- Carries the rating data of a mains-driven bench pump. It must be readable from above and stay on for the pump's life.
- Surface: the outside of the motor's steel core, a cylinder of 92 mm diameter with its axis level. It is painted, and warm in use.
- Free length along the axis: 33 mm, between two castings that stand higher than the core.
- Round the core, bolts of 5 mm run parallel to the axis at 54 mm radius, 60° to either side of the top. Keep the label clear of the strip beneath them.
- Room air with traces of solvent vapour; wiped with isopropanol now and then.
- 20,000 a year.

The label has to follow a 46 mm radius and survive warmth and isopropanol. PET film does both, and at 0.2 mm it bends round the core without lifting at its ends. It is held by adhesive.

Along the axis it is 30 mm, which leaves 1.5 mm to each casting for placing by hand. Round the core it spans 100°, centred on the top: 46 × 1.745 = 80 mm of printed length. Its ends stop 10° short of the bolts' centres.

The flat shape is a plain 80 × 30 mm rectangle, so a simple steel-rule die cuts it with little waste.

The model, in OpenSCAD:

```openscad
// Label. Z is the core's axis, from the middle of the free length; Y is up.

$fn = 360;

STATOR_D = 92;
LABEL_L = 30;
LABEL_ANGLE = 100;
LABEL_T = 0.2;

module label() {
    rotate([0, 0, 90 - LABEL_ANGLE / 2])
        rotate_extrude(angle = LABEL_ANGLE)
            translate([STATOR_D / 2, -LABEL_L / 2])
                square([LABEL_T, LABEL_L]);
}

label();
```
